An oven's chamber stands on four legs, and a pair of these, spot-welded on top of a 1 mm cabinet floor, one at the left and one at the right, carries them to the feet; each rear leg can bring 230 N, half of the loaded chamber's 47 kg. With x to the right from the rail's centreline and y from the floor's front edge, M4 foot studs come up at y 32 and 324, and M4 screws go up into the legs' 16 mm wide toes at y 66 and 191, while the legs themselves press at y 48.5 and 173.5. On the left rail the feet are at x -16 and the leg screws, fixed, at x 14.5; on the right, at x 16 and 1.5, where the toes slide 0.8 mm sideways; there is room from y 20 to 354, 32 mm to either side (27.5 mm on the left rail's outer side at y 80 and 276, where screw tips come in 10 mm above the floor) and 25 mm upward, below the earth leads that cross both rails, and 800 are needed a year.

The legs press between the feet, so this is a beam 292 mm long. The rear foot takes 230 × 141.5 / 292 = 111 N, which bends the rail with 111 × 150.5 = 16,700 N mm at the rear leg. A flat strip 52 mm wide and 1 mm thick would see 16,700 / 8.7 = 1900 MPa. With both edges turned up 20 mm, the section modulus rises to about 219 mm³ and the stress falls to 76 MPa, which soft DC01 steel bears. On the left the legs also press 30.5 mm inboard of the feet. Their toes, screwed down flat, take up that twist of 230 × 30.5 = 7000 N mm, but between leg and foot the rail keeps 111 × 16 = 1800 N mm, which adds about 1800 / 30 = 60 MPa of shear. Together that makes some 130 MPa, close to the 140 MPa that DC01 is sure to bear; the floor welded beneath eases it.

One pattern of eight holes serves both sides, so all 800 a year are the same piece: four of 5.4 mm, two of them used, for the feet's clinch nuts, two of 4.5 mm for the fixed legs and two of 6.5 mm for the sliding ones. The 52 mm width leaves the left toe, which reaches x 22.5, 2.5 mm from the flange.

It is laser-cut and folded, and powder-coated together with the floor, once its clinch nuts are in and it is spot-welded there.

CAD program (CadQuery, mm):

```python
"""Rail. z is counted from the bench, 18 mm below the rail's underside; feet, legs and rails are listed by their x from the cabinet's centreline, and pierce() shifts them to the rail's."""

import cadquery as cq

SKIN = 1
DEPTH = 356
BOTTOM = 17
FLANGE = 20
CLEAR_M4 = 4.5
CLINCH_M4 = 5.4
FOOT_X, FOOT_PITCH, RAIL_PITCH, RAIL_W, SLIDING = -8, (304, 292), 272, 52, 6.5  # the feet's middle lies 8 mm left of the cabinet's
RING = 275
LEG_W = 16
LEG_X = (RING - LEG_W) / 2
FRAME_YS = (46, 171)
TOE_SCREW = 20
FEET = [(FOOT_X + i * FOOT_PITCH[0] / 2, DEPTH / 2 + j * FOOT_PITCH[1] / 2) for i in (-1, 1) for j in (-1, 1)]
RAILS = [FOOT_X - RAIL_PITCH / 2, FOOT_X + RAIL_PITCH / 2]
FIXED_TOES, SLIDING_TOES = ([(x, y + TOE_SCREW) for y in FRAME_YS] for x in (-LEG_X, LEG_X))


def pierce(body, places, d, side):
    """Holes through the sheet at these places, for a piece that stands at side."""
    pins = (
        cq.Workplane("XY", origin=(0, 0, BOTTOM))
        .pushPoints([(px - side, py) for px, py in places])
        .circle(d / 2)
        .extrude(3 * SKIN)
    )
    return body.cut(pins)


z = BOTTOM + SKIN
length = DEPTH - 2 * (FLANGE + 2)

channel = (
    cq.Workplane("XY", origin=(0, DEPTH / 2, z))
    .box(RAIL_W, length, FLANGE, centered=(True, True, False))
    .edges("|Y and <Z")
    .fillet(2 * SKIN)
)
inside = (
    cq.Workplane("XY", origin=(0, DEPTH / 2, z + SKIN))
    .box(RAIL_W - 2 * SKIN, length, FLANGE - SKIN, centered=(True, True, False))
    .edges("|Y and <Z")
    .fillet(SKIN)
)
rail = channel.cut(inside)

for side in RAILS:
    rail = pierce(rail, FEET, CLINCH_M4, side)
    rail = pierce(rail, FIXED_TOES, CLEAR_M4, side)
    rail = pierce(rail, SLIDING_TOES, SLIDING, side)

result = rail
```
